The last knuckle of a robot's wrist swings in a fork and carries the tool's drive. All distances run from the crossing of the swing and tool axes.

Swing axis:
- One side: reducer face at 80 mm, spigot Ø170 × 36, twelve M8 on Ø198.
- Other side: a bearing sleeve, which must slide in by hand. Its shim rests on the housing at 73 mm; the fork's cheek starts at 75 mm.

Tool axis:
- A second sleeve, light press, shim face at 83 mm.
- Reducer face at 160 mm, spigot Ø146 × 33, nine M8 on Ø164.

Also:
- Sleeves measure Ø60.02, and Ø57.02 inward of 53 mm, where an O-ring sits. Each has a waist at 60 mm for a locking screw.
- Mitre gears run in oil at the crossing. The tool reducer's oil stays separate.
- A dowel Ø8 × 20 clocks each reducer. It sits on the screw circle, midway between two screws, with half its length in the housing.
- Peak torque: 1,500 Nm swing, 1,000 Nm tool. M8 screws are drawn to 18 kN.
- Needed: 1,200 a year.

Four seats on two crossing axes must hold the gears in mesh, so they belong in one piece. A cored sand casting in A356-T6 gives the rooms between them; the seats are then bored.

The swing reducer's screws hold 12 × 18 kN × 0.15 × 0.099 m = 3,200 Nm by friction, and the tool reducer's nine hold 2,000 Nm. Both are about twice the peak torque.

The tool reducer's oil room is Ø104 and starts at 93 mm. That leaves an 8 mm wall to the Ø170 seat of the other reducer. It has its own filler and drain.

The sleeve bores are stepped. An O-ring on the smaller nose passes the locking screw's thread without touching it, and a cone squeezes it only beyond the step. The hand-fitted sleeve gets Ø60.05, which is 0.03 mm of play; the other gets Ø60.00. An M8 thread at 60 mm locks each.

The part in build123d (millimetres):

```python
"""Swivel housing. A5 is the swing axis, along y; A6 is the tool axis, along x, with the tool at -x."""

from math import cos, dist, radians, sin, tan
from typing import NamedTuple
from build123d import *

X, Y, Z, ORIGIN = Vector(1, 0, 0), Vector(0, 1, 0), Vector(0, 0, 1), Vector(0, 0, 0)
PRESS = 0.02
SNUG = 0.03
PITCH = {3: 0.5, 4: 0.7, 5: 0.8, 6: 1, 8: 1.25, 10: 1.5, 12: 1.75, 16: 2, 20: 2.5}
DRILL_POINT = 140
DOWELS = {8: 20, 12: 28}
NECK_D = 182
SWIVEL_D, SWIVEL_Y, SWIVEL_HUB_D, SWIVEL_HUB_Y, SWIVEL_NOSE_X = 222, (-80, -30), 150, 73, (113, 160)
SLEEVE_D = 60
SLEEVE_Z = (38, 86, 88)
SHIM_T, SLEEVE_LOCK_Z, SLEEVE_NOSE_D, SLEEVE_STEP_Z = 3, 60, 57, 52


class Reducer(NamedTuple):
    """A cycloidal reducer. z = 0 is the case's mounting face, +z the output side. Bolt circles: diameter, count, thread."""
    name: str
    ratio: int
    spigot: tuple
    flange: tuple
    barrel: tuple
    bore: float
    output: tuple
    case_bolts: tuple
    out_bolts: tuple
    input_d: float
    kg: float
    sunk: float = 0


A4_GEAR = Reducer("hollow cycloidal reducer size 45, 117:1, 1000 Nm", 117, (176, 32), (220, 47), (220, 47), 156, (180, 75), (200, 10, 10), (128, 8, 10), 75, 15)
A5_GEAR = Reducer("cycloidal reducer size 35, 108:1, 800 Nm", 108, (170, 36), (222, 22), (222, 22), 150, (160, 30), (198, 12, 8), (136, 12, 8), 40, 9, 9)
A6_GEAR = Reducer("cycloidal reducer size 25, 72:1, 450 Nm", 72, (146, 33), (182, 32), (182, 32), 126, (124, 25), (164, 9, 8), (80, 12, 8), 44, 6, 12)


class Holes(NamedTuple):
    """Drilled holes: their mouths and direction. kind: drill, tap or ream. sink: a counterbore's diameter and depth."""
    at: list
    into: Vector
    d: float
    depth: float
    kind: str = "drill"
    through: bool = False
    sink: tuple = ()
    fine: float = 0
    point: float = DRILL_POINT

    @property
    def pitch(self):
        return self.fine or PITCH[self.d]

    @property
    def drill(self):
        return round({"drill": self.d, "ream": self.d - (0.2 if self.d <= 13 else 0.5)}.get(self.kind) or self.d - self.pitch + 0.01, 1)

    @property
    def drilled(self):
        return self.depth + (2 * self.pitch if self.kind == "tap" and not self.through else 0)


class Seat(NamedTuple):
    """A bored or circle-milled seat with its lead-in; rough is the diameter that is open before the cut, cone the lead-in's whole angle."""
    at: Vector
    into: Vector
    d: float
    depth: float
    rough: float = 0
    lead: float = 1
    cone: float = 90


def polar(r, angle):
    return r * cos(radians(angle)), r * sin(radians(angle))


def facing(at, way):
    return Plane(at, x_dir=Y if abs(way.X) > 0.9 else X if abs(way.X) < 1e-9 else Z.cross(way), z_dir=way)


def circle_of(at, way, pcd, count, first=None):
    first = 180 / count if first is None else first
    return [facing(at, way).from_local_coords(polar(pcd / 2, first + k * 360 / count)) for k in range(count)]


def tapped_circle(at, into, bolts, depth, first=None, through=False):
    return Holes(circle_of(at, into, *bolts[:2], first), into, bolts[2], depth, "tap", through)


def oil_hole(at, into, wall):
    """M10 x 1 for a taper plug to DIN 906"""
    return Holes([at], into, 10, wall, "tap", True, fine=1)


def dowel_hole(at, into, d=8):
    """Takes half of a dowel"""
    return Holes([at], into, d, DOWELS[d] / 2 + 1.5, "ream")


def case_dowel(gear, seat, into):
    """The dowel that clocks a reducer's case, midway between two screws. seat: the reducer's own plane."""
    pcd, count, _ = gear.case_bolts
    return dowel_hole(seat.from_local_coords(polar(pcd / 2, first_screw(gear) + 540 / count)), seat.z_dir * into)


def first_screw(gear):
    return 0 if gear in (A4_GEAR, A6_GEAR) else 180 / gear.case_bolts[1]


def rounded_path(corners):
    """A closed outline through corners (x, y) or (x, y, radius), as runs (from, to, radius): 0 straight, positive turning left."""
    turns = []
    for before, here, after in zip(corners[-1:] + corners[:-1], corners, corners[1:] + corners[:1]):
        p, r = Vector(*here[:2]), here[2] if len(here) > 2 else 0
        a, b = (Vector(*before[:2]) - p).normalized(), (Vector(*after[:2]) - p).normalized()
        back = r / tan(radians(a.get_angle(b)) / 2)
        turns.append((tuple(p + a * back)[:2], tuple(p + b * back)[:2], r if a.cross(b).Z < 0 else -r))
    runs = [run for turn, then in zip(turns, turns[1:] + turns[:1]) for run in (turn, (turn[1], then[0], 0))]
    return [run for run in runs if dist(run[0], run[1]) > 1e-6]


def outline(corners):
    with BuildSketch() as sketch:
        with BuildLine():
            for a, b, r in rounded_path(corners):
                RadiusArc(a, b, -r) if r else Line(a, b)
        make_face()
    return sketch.sketch


def chamfered(profile):
    """A lathe profile of (diameter, z) or (diameter, z, chamfer) as plain (radius, z) points."""
    points = [Vector(c[0] / 2, c[1]) for c in profile]
    out = []
    for k, (corner, p) in enumerate(zip(profile, points)):
        out += [p + (q - p).normalized() * corner[2] for q in (points[k - 1], points[(k + 1) % len(points)])] if len(corner) > 2 else [p]
    return [(p.X, p.Y) for p in out]


def turn(profile, plane=Plane.XY, mode=Mode.ADD):
    section = Plane(plane.origin, x_dir=plane.x_dir, z_dir=-plane.y_dir)
    revolve(section * outline(chamfered(profile)), Axis(plane.origin, plane.z_dir), mode=mode)


def boss(at, way, d, long, taper=0.0, mode=Mode.ADD):
    turn([(0, 0), (d, 0), (d - 2 * long * tan(radians(taper)), long), (0, long)], facing(Vector(at), way), mode)


def cutter(cut):
    """What one hole or seat takes away, along +z from its mouth."""
    if isinstance(cut, Seat):
        steps = [(cut.d + 2 * cut.lead, 0)] * bool(cut.lead) + [(cut.d, cut.lead / tan(radians(cut.cone / 2))), (cut.d, cut.depth), (0, cut.depth)]
    else:
        steps = [(cut.sink[0], 0), cut.sink, (cut.d, cut.sink[1])] if cut.sink else [(cut.d, 0)]
        steps += [(cut.d, cut.depth)] + [(cut.drill, z) for z in sorted({cut.depth, cut.drilled})] * (cut.kind != "drill" and not cut.through)
        steps += [(0, cut.drilled + (not cut.through) * cut.drill / 2 * tan(radians(90 - cut.point / 2)))]
    with BuildPart() as part:
        turn([(0, 0), *steps])
    return part.part


def machine(cuts):
    for cut in cuts.values():
        shape = cutter(cut)
        with Locations(*(facing(at, cut.into) for at in ([cut.at] if isinstance(cut, Seat) else cut.at))):
            add(shape, mode=Mode.SUBTRACT)


def sleeve_lock(at, top):
    """The thread of the screw that locks a bearing sleeve, from above"""
    return Holes([at + Z * top], -Z, 8, top - SLEEVE_D / 2 + 1, "tap", True)


def sleeve_seats(name, apex, out, mouth, wider=0):
    """A sleeve's stepped bore. Its O-ring passes the lock screw's thread 1.1 clear, and is squeezed only by the cone beyond"""
    return {f"{name} seat": Seat(apex + out * mouth, -out, round(SLEEVE_D + wider, 2), mouth - SLEEVE_STEP_Z, SLEEVE_CORE_D),
            f"{name} nose": Seat(apex + out * SLEEVE_STEP_Z, -out, round(SLEEVE_NOSE_D + wider, 2), SLEEVE_STEP_Z - SLEEVE_Z[0] + 2, SLEEVE_CORE_D, 1.2, 60)}


SLEEVE_CORE_D = 52
A5_SEAT = facing(Y * SWIVEL_Y[0], -Y)
SWIVEL_FACE, SWIVEL_NECK_D = -X * SWIVEL_NOSE_X[1], 142
A6_ROOM_D, A6_ROOM_X = 104, 93  # A6's own oil room takes 0.2 l; a wall of 8 parts it from A5's
SWIVEL_CUTS = {
    "A5 reducer seat": Seat(Y * SWIVEL_Y[0], Y, A5_GEAR.spigot[0], A5_GEAR.spigot[1] + 1, A5_GEAR.spigot[0] - 8),
    "A5 case screws": tapped_circle(Y * SWIVEL_Y[0], Y, A5_GEAR.case_bolts, 20),
    "A5 case dowel": case_dowel(A5_GEAR, A5_SEAT, -1),
    **sleeve_seats("idler", ORIGIN, Y, SWIVEL_HUB_Y, PRESS + SNUG),  # F7: this sleeve slides in, so that no press loads A5's cross roller
    "idler lock": sleeve_lock(Y * SLEEVE_LOCK_Z, SWIVEL_HUB_D / 2),
    "A6 reducer seat": Seat(SWIVEL_FACE, X, A6_GEAR.spigot[0], A6_GEAR.spigot[1] + 1, A6_GEAR.spigot[0] - 8),
    "A6 case screws": tapped_circle(SWIVEL_FACE, X, A6_GEAR.case_bolts, 18, first_screw(A6_GEAR)),
    "A6 case dowel": case_dowel(A6_GEAR, facing(SWIVEL_FACE, -X), -1),
    "oil": oil_hole(Vector(SWIVEL_HUB_D / 2, 15, 0), -X, 39),
    **{f"A6 oil {name}": oil_hole(Vector(-A6_ROOM_X - 5.5, 0, way * (SWIVEL_NECK_D / 2 + 2)), -Z * way, (SWIVEL_NECK_D - A6_ROOM_D) / 2 + 5) for name, way in (("filler", 1), ("drain", -1))},
    "shim seat": Seat(-X * A6_ROOM_X, X, 70, A6_ROOM_X - SLEEVE_Z[1] + SHIM_T, SLEEVE_CORE_D, 0),
    **sleeve_seats("A6 sleeve", ORIGIN, -X, SLEEVE_Z[1] - SHIM_T),
    "A6 sleeve lock": sleeve_lock(-X * SLEEVE_LOCK_Z, SWIVEL_NECK_D / 2),
}


def swivel_casting():
    with BuildPart() as part:
        boss(ORIGIN, -X, SWIVEL_NECK_D, SWIVEL_NOSE_X[0] + 5)
        turn([(0, SWIVEL_Y[0]), (SWIVEL_D, SWIVEL_Y[0]), (SWIVEL_D, SWIVEL_Y[1], 5), (SWIVEL_HUB_D, SWIVEL_Y[1] + 10), (SWIVEL_HUB_D, SWIVEL_HUB_Y - 5, 6),
              (90, SWIVEL_HUB_Y - 3), (90, SWIVEL_HUB_Y), (0, SWIVEL_HUB_Y)], facing(ORIGIN, Y))
        turn([(0, 100), (140, 100), (156, SWIVEL_NOSE_X[0] - 1), (NECK_D, SWIVEL_NOSE_X[0] + 6), (NECK_D, SWIVEL_NOSE_X[1]), (0, SWIVEL_NOSE_X[1])], facing(ORIGIN, -X))
    return part.part


def swivel_room(stock=0):
    """The cored rooms of both reducers and of the mitre pair between them"""
    a5, a6 = SWIVEL_CUTS["A5 reducer seat"], SWIVEL_CUTS["A6 reducer seat"]
    floor, wall = SWIVEL_Y[0] + a5.depth + 3, SWIVEL_NOSE_X[1] - a6.depth - 3
    with BuildPart() as part:
        turn([(0, SWIVEL_Y[0] - 2 * stock), (a5.rough, SWIVEL_Y[0] - 2 * stock), (a5.rough, floor, 2), (76, floor), (76, 36, 6), (SLEEVE_CORE_D, 36), (SLEEVE_CORE_D, SWIVEL_HUB_Y + 2 * stock), (0, SWIVEL_HUB_Y + 2 * stock)], facing(ORIGIN, Y))
        turn([(0, 0), (SLEEVE_D, 0), (SLEEVE_D, SLEEVE_Z[0] - 1), (SLEEVE_CORE_D, SLEEVE_Z[0] - 1), (SLEEVE_CORE_D, A6_ROOM_X), (A6_ROOM_D, A6_ROOM_X, 2), (A6_ROOM_D, wall), (a6.rough, wall, 2),
              (a6.rough, SWIVEL_NOSE_X[1] + 2 * stock), (0, SWIVEL_NOSE_X[1] + 2 * stock)], facing(ORIGIN, -X))
    return part.part


with BuildPart() as part:
    add(swivel_casting())
    add(swivel_room(), mode=Mode.SUBTRACT)
    machine(SWIVEL_CUTS)

result = part.part
```
